Background: this part pulls a 5C collet into the nose of a hollow spindle when a crank at the rear is turned. Datum: the spindle's tail face.

- Collet thread 31.45 x 1.27 mm, right hand, 19 mm long. Closed, it lies 112.7 to 131.7 mm ahead of the datum.
- Spindle bore 36.5 mm, reaching 135 mm ahead.
- The crank's hub starts at the datum and runs 22 mm back, bore 35.5 mm. It must seat endwise, so that its screws find their places.
- Three screws in the hub, 8.5 mm back and 120° apart, have 4 mm dogs that reach 3 to 3.25 mm inward from the hub's bore.
- Bar of 28.6 mm passes right through, also past the dogs.
- Pull 1.7 kN with 10 N m.
- Oil and coolant.
- Quantity: 3,000 a year.

Bar of 28.6 mm inside and a 36.5 mm bore outside leave little wall, so I start from drawn C45 tube of 36 x 29 mm and turn only the ends.

At the front, 22 mm of thread takes in 16 mm of the collet's tail with room behind it. A relief of 32 mm diameter gives the threading tool its run-out. It is also the weakest section: 1,700 / 214 = 8 MPa.

At the rear a 35.47 mm seat takes the hub, with 0.03 mm of play. The small step in front of it lies at the datum, so a hub pushed against it brings screws and holes into line. A shallow neck at the step lets the hub seat fully.

The dogs carry the pull, about 600 N each with the torque, or 50 MPa on 4 x 3 mm. Their 4.1 mm holes go right through the wall, which at 3.2 mm keeps the dogs practically out of the bore. The tube is 151 mm long and ends flush with the hub.

The part in OpenSCAD (millimetres):

```openscad
// Draw tube. The 5C draw thread begins at z = 0. With the hub against the step, its screws meet their holes.

$fn = 192;

FIT = 0.03;  // play of the close fits, taken off the shaft
EDGE = 0.5;  // chamfer on turned edges
DRAW_D = 31.45;
TAIL_Z = 162;
SET_SCREWS = 3;
TUBE_D = 36;
TUBE_ID = 29;
TUBE_L = 151;
TUBE_THREAD_L = 22;
TUBE_RELIEF_D = 32;
TUBE_RELIEF_W = 3;
HUB_BORE = 35.5;
DOG_HOLE_D = 4.1;
TUBE_NECK_D = 34.4;
TUBE_NECK_L = 1.5;
HUB_L = 22;
ARM_T = 13;
THRUST_L = 2;
TUBE_Z = TAIL_Z + HUB_L - TUBE_L;
CRANK_SCREW_Z = THRUST_L + ARM_T / 2;
DOG_HOLE_Z = TAIL_Z + CRANK_SCREW_Z - TUBE_Z;
TUBE_SEAT_D = HUB_BORE - FIT;
SET_ANGLES = [for (n = [0 : SET_SCREWS - 1]) 360 / SET_SCREWS * n];

relief_end = TUBE_THREAD_L + TUBE_RELIEF_W;
step_z = TUBE_L - HUB_L;

// A place on a round piece, with its z pointing outward.
module radial(r, z, angle = 0) {
    rotate([0, 0, angle])
        translate([r, 0, z])
            rotate([0, 90, 0])
                children();
}

// A solid of revolution about z from (diameter, z) corners.
module turned(outline) {
    rotate_extrude()
        polygon([for (p = outline) [p[0] / 2, p[1]]]);
}

module tube() {
    difference() {
        turned([
            [DRAW_D, 0],
            [TUBE_D - 2 * EDGE, 0],
            [TUBE_D, EDGE],
            [TUBE_D, step_z],
            [TUBE_NECK_D, step_z],
            [TUBE_NECK_D, step_z + TUBE_NECK_L],
            [TUBE_SEAT_D, step_z + TUBE_NECK_L],
            [TUBE_SEAT_D, TUBE_L - EDGE],
            [TUBE_SEAT_D - 2 * EDGE, TUBE_L],
            [TUBE_ID + 2 * EDGE, TUBE_L],
            [TUBE_ID, TUBE_L - EDGE],
            [TUBE_ID, relief_end],
            [TUBE_RELIEF_D, relief_end],
            [TUBE_RELIEF_D, TUBE_THREAD_L],
            [DRAW_D, TUBE_THREAD_L]
        ]);
        for (angle = SET_ANGLES)
            radial(0, DOG_HOLE_Z, angle)
                cylinder(d = DOG_HOLE_D, h = TUBE_D);
    }
}

tube();
```
